A robot's track unit hangs on the side of a sealed aluminium hull at three points. This part bridges the gap at one of them and receives the bolt.

- Hull side: flat, 8 mm thick aluminium, with electrics behind it. It must stay watertight.
- The track unit's plate stands parallel to the hull, 31 mm from its outer face.
- An M10 bolt comes square through that plate from outside. Its tip ends 26 mm past the plate's face.
- Load: one track may carry the whole robot, 2 kN, acting 108 mm out from the hull and shared by three points.
- The track unit comes off for service.
- 120 needed a year.

A bolt through the hull would need a seal, so the thread belongs in a boss outside it. The boss is 6061-T6 round bar, 40 mm across, sawn to the 31 mm gap and welded to the unbroken hull side.

It is tapped M10 right through, which is simpler than a blind thread. The hull closes the far end, and the bolt stops 5 mm short of it. The 26 mm of engagement is 2.6 diameters, which suits a thread in aluminium that is undone for service.

Each boss sees 2,000 / 3 × 108 = 72 N m at the hull. With a section modulus of about 6,260 mm³, that is 12 MPa. The large diameter also gives the weld a long run and the plate a broad face. The boss is tapped before it is welded on, while the tap can still run out at the far end. Anodising follows with the chassis, with the thread plugged to keep the acid out.

The model, in build123d:

```python
"""Track spacer. A tapped boss on the chassis, so that no bolt passes the tub's wall."""

from build123d import *

TRACK_X = 305
FRAME_W, FRAME_T = 142, 6  # room between a track's two plates, and their thickness
HULL_X = 197
TRACK_SPACER = (40, TRACK_X - FRAME_W / 2 - FRAME_T - HULL_X)  # diameter and length
X, Y, Z = Vector(1, 0, 0), Vector(0, 1, 0), Vector(0, 0, 1)
ON, UNDER = (Align.CENTER, Align.CENTER, Align.MIN), (Align.CENTER, Align.CENTER, Align.MAX)


def at(origin, z=Z, x=None):
    """A place with that origin and those axes."""
    return Location(Plane(origin, x_dir=x or (Y if abs(Vector(z).X) > 0.9 else X), z_dir=z))


def spots(points, z=0, down=False):
    return [at((x, y, z), -Z if down else Z) for x, y in points]


def drill(places, d, depth):
    """Plain holes, against each place's z."""
    with Locations(*places):
        Cylinder(d / 2, depth, align=UNDER, mode=Mode.SUBTRACT)


with BuildPart() as boss:
    Cylinder(TRACK_SPACER[0] / 2, TRACK_SPACER[1], align=ON)
    drill(spots([(0, 0)], TRACK_SPACER[1]), 10, TRACK_SPACER[1])

result = boss.part
```
